Two code-reading cameras stand one above the other on a mobile robot's centre axis, one looking down at the floor and one up at the load. This stand holds them. Each camera is 56 mm square, 44 mm tall and weighs 190 g. Its mounting face lies 34 mm behind the axis, with two M4 threads 36 mm apart. The thread heights are 85 and 139 mm above the base plate. The base offers two M5 threads 32 mm apart, 54 mm behind the axis. A window glued to the base reaches 33 mm behind the axis, and a fixed ring of 168 mm bore surrounds the whole stand. The robot brakes at up to 2 m/s², and the pictures must stay steady. Make 300 a year.

Both cameras have their threads on the same side, so one upright serves both and a single bend sets their alignment. I laser-cut it from 3 mm aluminium 5052, which bends without cracking at a 4 mm inside radius.

The upright is as wide as the cameras, 56 mm, and 161 mm high, level with the upper camera's top. Its foot turns away from the axis. Turned the other way it would cover the window, which ends only 1 mm from the upright. The foot ends 64 mm behind the axis, inside the ring, and its screws are reached from above.

For stiffness I put both cameras at the upper height. Braking then pushes with 0.38 kg x 2 m/s² = 0.76 N, and the upright gives less than 0.1 mm.

CAD program (CadQuery, mm):

```python
"""Camera bracket."""

import cadquery as cq

FLOOR_GAP = 23
BASE_T = 6
BRACKET_T = 3
CAMERA, CAMERA_H, CAMERA_WALL, CAMERA_Z, CAMERA_BOLTS, CAMERA_FOOT = 56, 44, 34, (114, 168), 36, [(-16, 54), (16, 54)]
CLEAR = {3: 3.4, 4: 4.5, 5: 5.5, 6: 6.6, 8: 9}

BASE_TOP = FLOOR_GAP + BASE_T
CAMERA_PINS = [(x, z - BASE_TOP) for z in CAMERA_Z for x in (-CAMERA_BOLTS / 2, CAMERA_BOLTS / 2)]


def angle_bracket(wall, foot, height, width, t=BRACKET_T, radius=BRACKET_T + 1):
    """Upright at y = wall, its foot running out to y = foot."""
    back, front = wall - t / 2, wall + t / 2
    return (
        cq.Workplane("YZ")
        .polyline([(back, 0), (foot, 0), (foot, t), (front, t), (front, height), (back, height)])
        .close()
        .extrude(width / 2, both=True)
        .edges(cq.selectors.NearestToPointSelector((0, front, t)))
        .fillet(radius)
        .edges("|X and <Y and <Z")
        .fillet(radius + t)
    )


foot_holes = cq.Workplane("XY").pushPoints(CAMERA_FOOT).circle(CLEAR[5] / 2).extrude(BRACKET_T)
camera_holes = (
    cq.Workplane("XZ", origin=(0, CAMERA_WALL, 0))
    .pushPoints(CAMERA_PINS)
    .circle(CLEAR[4] / 2)
    .extrude(-BRACKET_T)
)

result = (
    angle_bracket(CAMERA_WALL + BRACKET_T / 2, CAMERA_WALL + 30, CAMERA_Z[1] + CAMERA_H / 2 - BASE_TOP, CAMERA)
    .cut(foot_holes)
    .cut(camera_holes)
)
```
